In a robot joint, this shaft links motor, reducer and brake, and turns round a 19 mm wiring tube. Heights in mm are from the joint's cross axis, positive toward the brake.

- Ball bearings 25 × 37 × 7, from −19.7 and from 10.5; inner rings 28.8 across.
- Rotor: bore 30, bonded, −10.5 to 9.5.
- Wave generator: bore 24, opening to 25 in a 30° cone at its upper end, −51.7 to −40.7. A circlip holds it from below.
- Brake hub: bore 24, 17.5 to 29.7. Both hubs take 2 × 2 × 8 keys.
- Encoder hub: bore 24, stops on the shaft's end at 33.8.
- Lip seal for 25 mm at −25; V-ring for 24 mm, −59 to −53.
- 3,030 rpm; 3 Nm when the brake slips.
- 12,000 a year.

The wiring tube decides the bore. At 20 mm it leaves 0.5 mm all round, and a 24 mm outside leaves a 2 mm wall. Torsion is no concern: 3 Nm gives about 2 MPa in the plain wall. The keys see 3/0.012 = 250 N.

C45 steel is turned from tube and ground on its seats. The diameters rise from both ends toward the rotor, so every part slides on from its own side. A collar 32.4 mm across stops the rotor, and 28.4 mm shoulders stop the bearings just inside their rings' edge. The bearing seats are 0.01 mm over size, because the inner rings turn with the shaft.

The seal's lip climbs a 30° cone from 24 to 25 mm, on which the wave generator also seats. It rubs at π × 0.025 × 50.5 = 4 m/s, so its track is induction hardened. Keyways 1 mm deep and the circlip groove stay outside that zone.

CAD program (CadQuery, mm):

```python
"""Large motor shaft."""

from math import sqrt
import cadquery as cq

EDGE = 0.3  # edge break
LEAD = 0.5  # lead-in chamfer
SLIP = 0.02  # off the radius of a pilot
BEARING_FIT = 0.005  # on the radius of a k5 seat
BOND = 0.03  # glue line
CIRCLIP = {16: (15.2, 1, 2.2, 3.7), 22: (21, 1.2, 2.8, 4.2), 24: (22.9, 1.2, 3, 4.4), 30: (28.6, 1.5, 3.5, 5)}  # DIN 471, by shaft: groove, thick, back, lugs
GROOVE_PLAY = 0.1
KEY = (2, 8, 1, 1.1)  # DIN 6885 A: square, long; depth in the shaft and in the hub
LIP = 1.5  # behind the rear motor bearing
SEAL_STOP = 1  # shoulder behind each lip seal
PLATE = 4
POST = 8  # bearing plate to board
WAVE_HUB = 11  # length of the wave generator's hub
ROTOR_COLLAR = 1.1
BOARD = 1.6
DISC = (0.6, 5.2)  # thick, above the board


class Large:
    """One of the two joint sizes. Radii and heights in the module."""
    gear_z = (-59, -49, -25)  # rigid ring's face, bearing's face, brim's back
    input_seal = (32, 4)  # outside diameter, width
    v_ring = (4, 6)  # wall, fitted height
    stack = (-10.5, 9.5)  # from, to
    top = 16  # of the motor barrel
    bearing = (25, 37, 7, 28.8)  # bore, outside, width, inner ring: diameters
    shaft = (10, 12, 15)  # radii: bore, end seats, rotor seat

    front_bearing = gear_z[2] + input_seal[1] + SEAL_STOP + 0.3
    wave_z = gear_z[0] + v_ring[1] + GROOVE_PLAY + CIRCLIP[2 * shaft[1]][1]
    plate_top = top + PLATE
    spring_z = plate_top - LIP - 1
    rear_bearing = spring_z - bearing[2]
    board_z = plate_top + POST
    board_top = board_z + BOARD
    disc_z = board_top + DISC[1]
    sleeve = shaft[1] + 3


def shaft_seats(s):
    """Radii of the ground seats: both ends, the input seal's track, the bearings."""
    return s.shaft[1] - SLIP / 2, s.bearing[0] / 2 - SLIP, s.bearing[0] / 2 + BEARING_FIT


def seal_ramp(s):
    """The input seal's lip climbs this 30 degree cone onto its track; the wave generator's hub then seats on it."""
    (end, track, _), cam = shaft_seats(s), s.wave_z + WAVE_HUB
    return [(end, cam - (track - end) * sqrt(3)), (track, cam)]


def shaft_section(s):
    (bore, _, rotor), (end, track, seat), shoulder = s.shaft, shaft_seats(s), s.bearing[3] / 2 - 0.2
    low, front, top = s.gear_z[0] + 1, s.front_bearing + s.bearing[2], s.disc_z - 1
    collar, glued = s.stack[0] - ROTOR_COLLAR, s.stack[1] - 0.5
    return [(bore, low + EDGE), (bore + EDGE, low), (end - LEAD, low), (end, low + LEAD), *seal_ramp(s),
            (track, s.front_bearing - 0.5), (seat, s.front_bearing), (seat, front), (shoulder, front),
            (shoulder, collar), (rotor + 1.2 - EDGE, collar), (rotor + 1.2, collar + EDGE), (rotor + 1.2, s.stack[0]),
            (rotor - BOND, s.stack[0]), (rotor - BOND, glued - EDGE), (rotor - BOND - EDGE, glued),
            (shoulder, glued), (shoulder, s.rear_bearing), (seat, s.rear_bearing), (seat, s.spring_z - 0.7), (end, s.spring_z - 0.2),
            (end, top - LEAD), (end - LEAD, top), (bore + EDGE, top), (bore, top - EDGE)]


def shaft_groove(s):
    """For the circlip under the wave generator: radius, from, to."""
    groove, thick, *_ = CIRCLIP[2 * s.shaft[1]]
    return groove / 2, s.wave_z - thick, s.wave_z + GROOVE_PLAY


def key_places(s):
    """On the floors of the shaft's keyways, for the wave generator and the brake hub."""
    return [(0, z) for z in (s.wave_z + WAVE_HUB / 2, s.plate_top + 3)]


s = Large

groove, low, high = shaft_groove(s)
shaft = cq.Workplane("XZ").polyline(shaft_section(s)).close().revolve(360, (0, 0, 0), (0, 1, 0))
shaft = shaft.cut(cq.Workplane("XY").workplane(offset=low).circle(s.sleeve).circle(groove).extrude(high - low))
shaft = shaft.cut(
    cq.Workplane("YZ").workplane(offset=s.shaft[1] - KEY[2])
    .pushPoints(key_places(s)).slot2D(KEY[1], KEY[0], 90).extrude(KEY[0])
)

result = shaft
```
